Needed: insulation between the soldered winding joints of a 220 V motor and its earthed housing, 30,000 a year. Distances run rearward from the stator stack's end; angles are round the axis.

- Housing bore: 36 mm.
- Rear plate's spigot: begins at 15.8 mm.
- Connection board: radius 17.65, from 3.8 to 4.8 mm; bare pin tips reach 5.1 mm.
- At 90°, a 10 mm wide patch of insulating tape covers the two nearest joints, out to radius 17.72.
- Also at 90°, four 0.8 mm leads pass outward through the housing, at 5.35 and 8.85 mm, 1.75 mm to each side of the middle.
- It goes in from the rear, after the stator.
- Test voltage 1,500 V; housing up to 95 °C.

Only 0.28 mm lies between the tape and the bore, which rules out a moulded ring. Polyester film 0.19 mm thick fits, with 0.09 mm to spare, withstands the test voltage and is good for 130 °C. It is cut flat on a steel-rule die and rolled warm into an open ring.

The ring is 15.5 mm long. It starts at the stack and stops 0.3 mm short of the spigot, so the rear plate cannot crush it.

A notch 4.4 mm wide lets the leads out. It starts at 4.9 mm, just ahead of the first pair, and runs to the rear edge.

The notch and the seam are the two places without film. Both therefore lie at 90°, where tape already covers the joints. The seam is 1° wide, about 0.3 mm, and runs from the front edge into the notch.

CAD program (CadQuery, mm):

```python
"""Terminal shield. Lines the housing from the stack to the rear plate, with a notch for the socket's leads. z = 0 is the stack's rear end, and the rear lies toward -z; only STACK_Z, SHIELD_Z and POWER_Z count from the motor's mounting face."""

import cadquery as cq

STATOR_SEAT_D = 36
SHEET_T, SHEETS = 0.5, 64
STACK_L = SHEETS * SHEET_T
STACK_Z = -14.9  # front end of both stacks
SHIELD_T, SHIELD_L, SHIELD_SEAM, SHIELD_SEAM_ANGLE, SHIELD_NOTCH_W = 0.19, 15.5, 1, 90, 4.4  # a ring of film between terminals and housing; its seam lies over the tape
SHIELD_Z = STACK_Z - STACK_L
POWER_Z = -54
SHIELD_NOTCH_Z = POWER_Z + SHIELD_NOTCH_W / 2 - SHIELD_Z

radius = STATOR_SEAT_D / 2
notch = (
    cq.Workplane("XY", origin=(0, radius, SHIELD_NOTCH_Z))
    .rect(SHIELD_NOTCH_W, SHIELD_NOTCH_W)
    .extrude(-SHIELD_L)
)
shield = (
    cq.Workplane("XZ")
    .moveTo(radius - SHIELD_T / 2, -SHIELD_L / 2)
    .rect(SHIELD_T, SHIELD_L)
    .revolve(360 - SHIELD_SEAM, (0, 0, 0), (0, 1, 0))
    .rotate((0, 0, 0), (0, 0, 1), SHIELD_SEAM_ANGLE + SHIELD_SEAM / 2)
    .cut(notch)
)

result = shield
```
